Cover the indexing motor of a bench instrument, so that nobody touches its warm body or its wires. The motor hangs under a deck: 42.3 mm square and 66 mm long with its brake. Take its axis at the deck's underside as datum, with x towards the instrument's centre, 197 mm away. A round frame about that centre, of 185 mm radius in its top 23 mm and 184 mm below, overlaps the motor, and the wires leave into it. The deck has M4 threads at (-8, ±32). A 14 mm post stands at (-41, 12). Motor and brake give off several watts, and the outside is wiped with ethanol. The yearly need is 150, with no money for a mould.

At 150 a year without a mould, a thin box with a curved edge is a job for printing, so I choose PA12 powder, which also stands the ethanol.

The box is 52 mm square and 72 mm deep with 2 mm walls. That leaves 2.8 mm beside the motor and 4 mm below the brake, and its outer face stays 8 mm from the post. The side towards the centre is cut away to a radius of 185.3 mm, so the hood closes against the round frame with a gap of 0.3 mm in the top 23 mm and 1.3 mm below, still too narrow for a finger, and the wires pass freely.

Two ears, 4 mm thick, reach out at the top with 4.5 mm holes for the M4 screws. Five slots, 3 mm wide and 56 mm tall, in the outer wall let the heat out and are too narrow for a finger.

The part in CadQuery (millimetres):

```python
"""Motor hood."""

import cadquery as cq

CLEAR = {3: 3.4, 4: 4.5, 5: 5.5, 6: 6.6, 8: 9}
OVERHANG_R = 185
MODULE = 2
PINION_Z = 17
CARRIER_Z = 180
DRIVE_R = MODULE * (CARRIER_Z + PINION_Z) / 2
MOTOR_L = 40
BRAKE_L = 26
HOOD_W, HOOD_H, HOOD_WALL, HOOD_EAR = 52, MOTOR_L + BRAKE_L + 6, 2, 32

HOOD_SCREWS = [(-8, -HOOD_EAR), (-8, HOOD_EAR)]

hood = cq.Workplane("XY").rect(HOOD_W, HOOD_W).extrude(-HOOD_H).edges("|Z").fillet(5)
ears = (
    cq.Workplane("XY")
    .center(HOOD_SCREWS[0][0], 0)
    .slot2D(2 * HOOD_EAR + 12, 12, 90)
    .extrude(-4)
)
cavity = (
    cq.Workplane("XY")
    .rect(HOOD_W - 2 * HOOD_WALL, HOOD_W - 2 * HOOD_WALL)
    .extrude(HOOD_WALL - HOOD_H)
    .edges("|Z")
    .fillet(5 - HOOD_WALL)
)
vents = (
    cq.Workplane("XY", origin=(-HOOD_W / 2, 0, -HOOD_H / 2))
    .rarray(1, 7, 1, 5)
    .box(3 * HOOD_WALL, 3, HOOD_H - 16)
)
overhang = (
    cq.Workplane("XY")
    .center(DRIVE_R, 0)
    .circle(OVERHANG_R + 0.3)
    .extrude(-HOOD_H)
)
screws = cq.Workplane("XY").pushPoints(HOOD_SCREWS).circle(CLEAR[4] / 2).extrude(-HOOD_H)

result = hood.union(ears).cut(cavity).cut(vents).cut(overhang).cut(screws)
```
